In an air gripper a lifting pin swings two jaws, each through a forked arm. A roller between pin and fork is wanted so that the joint rolls and does not scrape.
- Pin: hardened dowel, 4 mm m6, shared by two rollers side by side.
- Fork: ground hardened steel, 6.00 mm wide, on an arm 3 mm thick.
- Both rollers lie between aluminium walls 6.975 mm apart.
- Load: up to 114 N on each roller, reversing with every stroke.
- Motion: 0.6 mm along the fork per stroke, 150 cycles a minute, greased.
- Needed: 40,000 a year.

The gap between pin and fork leaves a wall of about 1 mm, so I want a hard, simple ring: 100Cr6, turned with grinding stock, hardened, then ground inside and out.

The outside is 5.96 mm. That leaves 0.04 mm in the fork, enough for it to touch one flank at a time and roll. The bore is 4.03 mm, free on an m6 pin with room for grease. At 3.3 mm long the roller is a little wider than the arm, and two of them take 6.6 mm of the 6.975 available, so they cannot jam between the walls.

Edges are broken 0.3 mm, leaving 2.7 mm of bearing length. The pressure on the pin is 114 / (4 x 2.7) = 10.6 MPa, modest for greased hard steel.

The part in FreeCAD (millimetres):

```python
"""Roller."""

import FreeCAD as App
import Part
from FreeCAD import Vector

EDGE = 0.3  # broken edges, countersinks and lead-ins
FORK_W = 6
PIN_PLAY = 0.03
ROLLER_D, ROLLER_L = FORK_W - 0.04, 3.3
CROSS_PIN_D = 4
ROLLER_BORE = CROSS_PIN_D + PIN_PLAY
outer = ROLLER_D
bore = ROLLER_BORE
height = ROLLER_L
edge = EDGE
bore_edge = EDGE

# half section in the XZ plane, with the chamfers drawn in
profile = Part.makePolygon([
    Vector(bore / 2 + bore_edge, 0, 0),
    Vector(outer / 2 - edge, 0, 0),
    Vector(outer / 2, 0, edge),
    Vector(outer / 2, 0, height - edge),
    Vector(outer / 2 - edge, 0, height),
    Vector(bore / 2 + bore_edge, 0, height),
    Vector(bore / 2, 0, height - bore_edge),
    Vector(bore / 2, 0, bore_edge),
    Vector(bore / 2 + bore_edge, 0, 0),
])
part = Part.Face(profile).revolve(Vector(0, 0, 0), Vector(0, 0, 1), 360)

result = part
Part.show(result)
```
